- Supports one end of a cross shaft in the lift of a cart carrier. There are two shafts, so 200 blocks a year.
- Datum: shaft axis, and the inner face of the chassis side wall.
- Bearing: self-aligning plain bearing, 35 mm outside, outer ring 12 mm wide, standing 9 to 21 mm from the wall. The shaft pushes it towards the wall.
- A shaft collar of 38 mm begins 28 mm from the wall.
- The block stands on a ledge 26 mm below the axis, with M10 threads 32 mm to either side of it, 13.5 mm from the wall.
- Height must adjust by about 1.5 mm, and the block must shift slightly to line up the welded shaft.
- Load: up to 7 kN horizontally along the vehicle, 2 kN down.

Two hundred plain blocks suit sawn bright flat bar: 25 × 90 × 50 mm, with its drawn faces left as they are. Only the bore and two holes are machined. S235 is ample: if the whole 7 kN pulled across the section at the bore, about 407 mm², it would see 17 MPa.

At 25 mm wide the block stands 1 mm off the wall and 2 mm off the collar. The bearing seat is 17 mm deep from the inboard side. Behind it, a lip 8 mm thick with a 31 mm hole takes the push towards the wall.

The bore lies at mid-height, 25 mm above the foot. That is 1 mm less than the ledge allows, and shims fill the gap to set the height. The holes are 12.5 mm for M10 screws, so the block can move 1.25 mm in any direction before it is tightened, except towards the wall, which it meets after 1 mm. About 8 mm of steel remains between hole and bearing.

The model, in CadQuery:

```python
"""Bearing block.

The origin lies on the shaft axis in the middle of the block, 13.5 mm from the wall; x points away from the wall, z up.
SHAFT_BEARING_AT and BLOCK_X count from the vehicle's middle, which is 289 mm from the wall.
"""

import cadquery as cq

SIDES = (-1, 1)
SEAT_GRIP = 0.012
SHAFT_BEARING, SHAFT_BEARING_AT = (20, 35, 16, 12, 29), 274  # GE 20, self-aligning: bore, outside, both rings' widths, sphere
BLOCK = (25, 90, 50)
BLOCK_X = 275.5
BLOCK_BOLT = 32
BLOCK_HOLE = 12.5
BLOCK_LIP_D = 31

BLOCK_SEAT = (SHAFT_BEARING[1] - SEAT_GRIP, SHAFT_BEARING_AT + SHAFT_BEARING[3] / 2 - BLOCK_X + BLOCK[0] / 2)  # diameter and depth

housing = (
    cq.Workplane("XY")
    .box(*BLOCK)
    .faces(">X")
    .workplane(origin=(0, 0, 0))
    .cboreHole(BLOCK_LIP_D, *BLOCK_SEAT)
    .faces(">Z")
    .workplane(origin=(0, 0, 0))
    .pushPoints([(0, s * BLOCK_BOLT) for s in SIDES])
    .hole(BLOCK_HOLE)
)

result = housing
```
